One of two upright plates that carry the rollers of a sheet feeder and reach out over a press. x is from the bench's centre line, heights from the floor, in mm.

- Seven driven rollers: x 27, 204.8, 471.5, 649.3, 827.1, 1,093.8 and 1,271.6, height 803. Flange bearings have a 62 spigot and four M10 on a 78 circle.
- Above each slides a block, put in from above: tongue 43.5 wide, underside down to 844.
- Saddle: M10 at x ±335, heights 635, 684 and 709; 8 mm dowel at 659. Shoes' top: 622.
- Gearbox, 80 in diameter, passes through at x -114, height 745, and shifts 8 along x.
- Mast and tie rods: M10 at height 873, x 98, 134, 560, 738 and 1,183.
- Press below 700 from x 500 on.
- Load beyond x 471: 490 N at 400 mm, 150 N at 800 mm.
- Other fittings: own drawings; some M6 into the top edge.
- 60 a year.

This is a flat part with many holes, so it is laser cut from 15 mm S235. The slots for the sliding blocks and the bearing bores are then milled, and the screw holes are drilled and tapped. At 15 mm the plate gives M10 a full thread, and its top edge can take M6 with 4.5 mm of wall each side.

Slots 44 mm wide, open at the top, give the tongues 0.5 mm of play and let the blocks drop in. Their floor is at 843 mm, which leaves 9 mm above the bearing bore.

The lower edge lies at 666 mm over the bench and steps up to 741 mm at x = 460 to clear the press. That leaves 31 mm under the five outer bores. At x = 471 the moment is 316 N m and the stress about 29 MPa.

Two feet, 120 mm wide, reach down to the saddle and stop 1 mm above the shoes, so the dowels set the height. An 84 mm wide slot lets the gearbox through and along.

The model, in build123d:

```python
"""Near side plate. It lies flat: x is from the bench's centre line, y the height from the floor; z = 0 is the inner face, and the flange bearings seat on the outer one."""

import functools
import math
from build123d import *

SIDES = (-1, 1)
UP = (0, 0, 1)
RIGHT = (1, 0, 0)
BACK = (0, 1, 0)
PITCH = {3: 0.5, 4: 0.7, 5: 0.8, 6: 1, 8: 1.25, 10: 1.5, 12: 1, 16: 1.5, 20: 1, 25: 1.5}  # fine threads from M12 on
CLEAR = {3: 3.2, 4: 4.5, 5: 5.5, 6: 6.6, 8: 9, 10: 11, 12: 12.5, 16: 16.4, 20: 20.4, 22: 22.4, 25: 25.4}
LEAD_IN = 0.5
BENCH_H = 560
BED_T = 2
RAIL_X = 335
BLOCK_H = 36
SEAT_T = 8
RAIL_Z = BENCH_H + SEAT_T + BED_T
DOWEL_D = 8
SHOE_T = 16
SHOE_Z = RAIL_Z + BLOCK_H
SADDLE_Z = SHOE_Z + SHOE_T
GIRDER_SCREW_ZS, GIRDER_DOWEL_Z = (635, 684, 709), 659
CHAIN_P = 12.7
TEETH = 16
FIRST_ROLL_X = 27
ROLL_Z = 803
ROLL_D = 60
SHORT_SPAN, LONG_SPAN, MOTOR_SPAN = 14, 21, 12  # in chain pitches
SPANS = (SHORT_SPAN, LONG_SPAN, SHORT_SPAN, SHORT_SPAN, LONG_SPAN, SHORT_SPAN)
ROLL_XS = [FIRST_ROLL_X + CHAIN_P * sum(SPANS[:k]) for k in range(len(SPANS) + 1)]
GAP_XS = [(a + b) / 2 for a, b in zip(ROLL_XS, ROLL_XS[1:])]
SHEET_T = 2
PASS_Z = ROLL_Z + ROLL_D / 2
PINCH_Z = PASS_Z + SHEET_T + ROLL_D / 2
UCFC_PCD = 78  # bolt circle
UCFC_PILOT = 62  # h8 spigot, in an H8 bore
PLATE_T, PLATE_LEFT, PLATE_TOP, PLATE_LOW, OVERHANG_LOW, STEP_X, PLATE_FOOT = 15, -432, 890, 666, 741, 460, 120
NOSE = [(1324, OVERHANG_LOW), (1352, 763), (1366, ROLL_Z), (1354, 866), (1326, PLATE_TOP)]
FOOT_GAP = 1  # over the shoes, as the dowels carry the plates
SLOT_W = 44
SLOT_R = 4.5
HEEL_DROP = 19
SLOT_SPARE = 1
PILLAR_X = 29
ROD_Z = 873
ROD_XS = [GAP_XS[k] for k in (2, 3, 5)]
SLOT_FLOOR = PINCH_Z - HEEL_DROP - SHEET_T - SLOT_SPARE
PLATE_SCREWS = [(s * RAIL_X, z) for s in SIDES for z in GIRDER_SCREW_ZS]
PLATE_DOWELS = [(s * RAIL_X, GIRDER_DOWEL_Z) for s in SIDES]
NIP_GAP, NIP_RANGE = 1.7, (0, 4)
BAR_H = 15
RAMP_RUN = 10
REST_D = 8
REST_HEAD = (13, 5.5)
REST_X, REST_Z, REST_PLAY = 40, 831, 0.2
GAP_LUG, GAP_LUG_L = 18, 22
GAP_BLOCK = 30
GAP_BLOCK_X = -426
GAP_BOLTS = (16, 13)
GAP_NUT = (13, 6.8, 9.2)
BAR_Z = REST_Z + REST_D / 2
BAR_TOP = BAR_Z + BAR_H
BAR_TRAVEL = [round((NIP_GAP - gap) * RAMP_RUN) for gap in NIP_RANGE[::-1]]
BAR_START = GAP_BLOCK_X + GAP_BLOCK + GAP_NUT[2] - BAR_TRAVEL[0]
GAP_SCREW_Z = BAR_TOP + GAP_LUG / 2
GAP_BLOCK_SCREWS = [(GAP_BLOCK_X + (GAP_BLOCK + s * GAP_BOLTS[0]) / 2, GAP_SCREW_Z + GAP_BOLTS[1]) for s in SIDES]
BAR_RESTS = [(x + s * REST_X, REST_Z) for x in ROLL_XS for s in SIDES]
BAR_KEEPER = (BAR_START + GAP_LUG_L + BAR_TRAVEL[1] + REST_HEAD[0] / 2, BAR_TOP + REST_PLAY + REST_D / 2)
TENSIONER_BOLTS = 20
TENSIONER_BOLT_Z = 793
TENSIONER_XS = [x + shift for x, shift in zip(GAP_XS, (0, 0, 10, 0, 0, -10))]  # clear of the guards' cleats
TENSIONER_SCREWS = [(x + s * TENSIONER_BOLTS / 2, TENSIONER_BOLT_Z) for x in TENSIONER_XS for s in SIDES]
MOTOR_ANGLE = 360 / TEETH
MOTOR_X = FIRST_ROLL_X - MOTOR_SPAN * CHAIN_P * math.cos(math.radians(MOTOR_ANGLE))
MOTOR_Z = ROLL_Z - MOTOR_SPAN * CHAIN_P * math.sin(math.radians(MOTOR_ANGLE))
GEAR_D = 80
MOTOR_BOLTS = (92, 90)
TAKE_UP = 8
TABLE_SCREW_Z = 812
INFEED_SCREW_XS = (-400, -220, -40)
BRIDGE_XS = [GAP_XS[k] for k in (1, 4)]
BRIDGE_SCREWS = 100
TABLE_SCREW_XS = [*INFEED_SCREW_XS, *(x + s * BRIDGE_SCREWS / 2 for x in BRIDGE_XS for s in SIDES)]
GUARD_T = 1.5
GUARD_TOP = 885
CLEAT = 20
CLEAT_BOLTS = 24
CLEATS = [(x, z, s) for xs, low in (((-230, 420), PLATE_LOW), ((528, 1215), OVERHANG_LOW)) for x in xs for z, s in ((low, -1), (GUARD_TOP, 1))]
CLEAT_SCREWS = [(x + i * CLEAT_BOLTS / 2, z - s * (GUARD_T + CLEAT / 2)) for x, z, s in CLEATS for i in SIDES]
MAST_X = GAP_XS[0]
MAST_BOLTS = 36
TIE_SCREWS = [(x, ROD_Z) for x in (*ROD_XS, MAST_X - MAST_BOLTS / 2, MAST_X + MAST_BOLTS / 2)]
PIPE_Z = 858
HOLDER_XS = (-20, 300, 695, 1140)


def at(x, y, z, axis=UP, x_dir=None):
    """The place of a piece whose own z points along axis."""
    return Location(Plane((x, y, z), x_dir=x_dir or (UP if abs(axis[0]) == 1 else RIGHT), z_dir=axis))


def corners(size, x=0, y=0):
    return [(x + i * size[0] / 2, y + j * size[1] / 2) for i in SIDES for j in SIDES]


def on_circle(pcd):
    return corners((pcd / math.sqrt(2),) * 2)


@functools.cache
def tapped(m, depth):
    """A blind tapped hole down from z = 0, with the tap drill three pitches deeper."""
    core, floor = (m - PITCH[m]) / 2, depth + 3 * PITCH[m]
    with BuildPart() as hole:
        with BuildSketch(Plane.XZ):
            Polygon((0, 0), (0, -floor - 0.6 * core), (core, -floor), (core, -depth), (m / 2, -depth), (m / 2, 0), align=None)
        revolve(axis=Axis.Z)
    return hole.part


@functools.cache
def side_plate():
    feet = [(s * RAIL_X + i * PLATE_FOOT / 2, z) for s in SIDES for i, z in ((-1, PLATE_LOW), (-1, SADDLE_Z + FOOT_GAP), (1, SADDLE_Z + FOOT_GAP), (1, PLATE_LOW))]
    with BuildPart() as plate:
        with BuildSketch() as outline:
            Polygon((PLATE_LEFT, PLATE_TOP), (PLATE_LEFT, PLATE_LOW), *feet, (STEP_X, PLATE_LOW), (STEP_X, OVERHANG_LOW), *NOSE, align=None)
            roots = [(STEP_X, OVERHANG_LOW), *(p for p in feet if p[1] == PLATE_LOW)]
            fillet([v for v in outline.vertices() if (round(v.X), round(v.Y)) in roots], PLATE_T / 2)
            with Locations(*[(x, SLOT_FLOOR + SLOT_W) for x in ROLL_XS]):
                RectangleRounded(SLOT_W, 2 * SLOT_W, SLOT_R, mode=Mode.SUBTRACT)
        extrude(amount=PLATE_T)
        with Locations(*[(x, ROLL_Z) for x in ROLL_XS]):
            with Locations(*on_circle(UCFC_PCD)):
                Hole(10 / 2)
        with Locations(*PLATE_DOWELS):
            Hole(DOWEL_D / 2)
        with Locations(*PLATE_SCREWS, *TIE_SCREWS):
            Hole(CLEAR[10] / 2)
        with Locations(*BAR_RESTS, BAR_KEEPER, *GAP_BLOCK_SCREWS):
            Hole(6 / 2)
        with Locations(*[at(x + s * PILLAR_X, PLATE_TOP, PLATE_T / 2, BACK) for x in ROLL_XS for s in SIDES]):
            add(tapped(6, 15), mode=Mode.SUBTRACT)
    return plate.part


with BuildPart() as plate:
    add(side_plate())
    with BuildSketch():
        with Locations((MOTOR_X, MOTOR_Z)):
            SlotCenterToCenter(TAKE_UP, GEAR_D + 4)
    extrude(amount=PLATE_T, mode=Mode.SUBTRACT)
    with Locations(*[(x, ROLL_Z, PLATE_T) for x in ROLL_XS]):
        CounterSinkHole(UCFC_PILOT / 2, UCFC_PILOT / 2 + LEAD_IN, counter_sink_angle=90)
    with Locations(*corners(MOTOR_BOLTS, MOTOR_X, MOTOR_Z)):
        Hole(8 / 2)
    with Locations(*CLEAT_SCREWS, *TENSIONER_SCREWS, *[(x, TABLE_SCREW_Z) for x in TABLE_SCREW_XS]):
        Hole(6 / 2)
    with Locations(*[(x, PIPE_Z) for x in HOLDER_XS]):
        Hole(CLEAR[6] / 2)

result = plate.part
```
